- Carries a hand lever between two lugs and passes its turn to a crank outside them.
- Datum: mid-plane between the lugs.
- Two acetal bushes, 9.1 mm bore, bear from 12.5 to 19.5 mm on each side; their flanges end at 21.3 mm.
- Lever hub: 9 mm bore, 21.7 mm wide, centred. It has a 3 mm cross hole 4 mm toward the crank and an M3 set screw 7.5 mm the other way, which comes from above, square to the lever's long axis.
- Crank: 9 mm bore, from 21.5 to 29 mm on its side, with a 3 mm cross hole at 25.25 mm. Both cross holes run parallel, 15° from the lever's long axis, and fall toward its grip, which is on the right as seen from the side away from the crank.
- It goes in from the side away from the crank, and must not wander sideways.
- Load: 2.3 kN on the hub when the lever is forced against its stop.
- Turns 11°, in sea water. 200 a year.

The lever, crank and bushes line up on one 9 mm bore, so this is a plain headed pin, turned from 316 for sea water. It is 8.95 mm across.

Each bush takes 1,150 N, centred 16 mm from the middle. With the hub's load spread evenly, the middle sees 1,150 × (16 − 5.4) / 70 = 174 MPa, still below the steel's yield of about 200 MPa.

A head 12 mm across and 2 mm high stops against one bush's flange. The crank stops at the other, with 0.2 mm of end play. The shank is 50.3 mm long and ends flush with the crank, with a 1 mm chamfer to find the bores.

Two 3 mm holes cross it for the hub pins. They could not be lined up blind, so there is a flat, 0.5 mm deep and 4 mm long, under the set screw. Tightening the screw turns the holes into line. The head's screwdriver slot lies parallel to the flat and shows its angle, but not its side, so the shaft must go in with the flat up, toward the screw.

CAD program (FreeCAD, mm):

```python
"""Cross shaft. z = 0 is under the head, whose slot lies parallel to the flat."""

import math
import FreeCAD as App
import Part
from FreeCAD import Vector

STOCK = 2
SLIDE = 0.05  # off the shaft of a pilot or running fit
EDGE = 0.5  # lead-in chamfers
DRIVER_SLOT = (1.5, 1.2)  # width and depth
SHAFT_D = 9
LUG_FACE = 19.5
BUSH_FLANGE_T = 1.8
HUB_SCREW_Y = 7.5
SHAFT_FLAT = (0.5, 4)
LEVER_PIN_Y, LEVER_PIN_SLANT, PIN_D = -4, 15, 3  # slanted, so that it can be driven out under the blade
CRANK_Y = 21.5
CRANK_T = 7.5
SHAFT_HEAD, SHAFT_END_Y = (12, 2), -29
SHAFT_HEAD_Y = LUG_FACE + BUSH_FLANGE_T


def slant(degrees):
    """The unit vector in the xy plane at that angle from +x."""
    return Vector(math.cos(math.radians(degrees)), math.sin(math.radians(degrees)), 0)


Z = Vector(0, 0, 1)


def drilling(at, along, d, depth, sink):
    """A drilled hole: its mouth, its way in, and the drill's diameter and full depth; sink is the diameter of a 90 degree countersink."""
    hole = Part.makeCylinder(d / 2, depth + STOCK, at - along * STOCK, along)
    countersink = Part.makeCone(sink / 2 + EDGE, 0, sink / 2 + EDGE, at - along * EDGE, along)
    return [hole, countersink]


def driver_slot(z, length):
    width, depth = DRIVER_SLOT
    return Part.makeBox(length, width, 2 * depth, Vector(-length / 2, -width / 2, z - depth))


PIN_WAY = slant(LEVER_PIN_SLANT)
SHAFT_LENGTH, SHAFT_FLAT_R = SHAFT_HEAD_Y - SHAFT_END_Y, SHAFT_D / 2 - SHAFT_FLAT[0]
HEAD_R, SHAFT_R = SHAFT_HEAD[0] / 2, (SHAFT_D - SLIDE) / 2
SHAFT = [
    (0, -SHAFT_HEAD[1]),
    (HEAD_R - EDGE, -SHAFT_HEAD[1]),
    (HEAD_R, -SHAFT_HEAD[1] + EDGE),
    (HEAD_R, 0),
    (SHAFT_R, 0),
    (SHAFT_R, SHAFT_LENGTH - 2 * EDGE),
    (SHAFT_R - 2 * EDGE, SHAFT_LENGTH),
    (0, SHAFT_LENGTH),
]

points = [Vector(r, 0, z) for r, z in SHAFT]
half_section = Part.Face(Part.makePolygon(points + points[:1]))
shaft = half_section.revolve(Vector(0, 0, 0), Z, 360)

shaft = shaft.cut(driver_slot(-SHAFT_HEAD[1], 2 * SHAFT_HEAD[0]))

flat_z = SHAFT_HEAD_Y - HUB_SCREW_Y - SHAFT_FLAT[1] / 2
shaft = shaft.cut(Part.makeBox(SHAFT_D, SHAFT_D, SHAFT_FLAT[1], Vector(-SHAFT_D / 2, SHAFT_FLAT_R, flat_z)))

for y in (LEVER_PIN_Y, -CRANK_Y - CRANK_T / 2):
    mouth = PIN_WAY * (SHAFT_D / 2) + Z * (SHAFT_HEAD_Y - y)
    for tool in drilling(mouth, PIN_WAY * -1, PIN_D, SHAFT_D + 1, sink=PIN_D + 2 * EDGE):
        shaft = shaft.cut(tool)

result = shaft
Part.show(result)
```
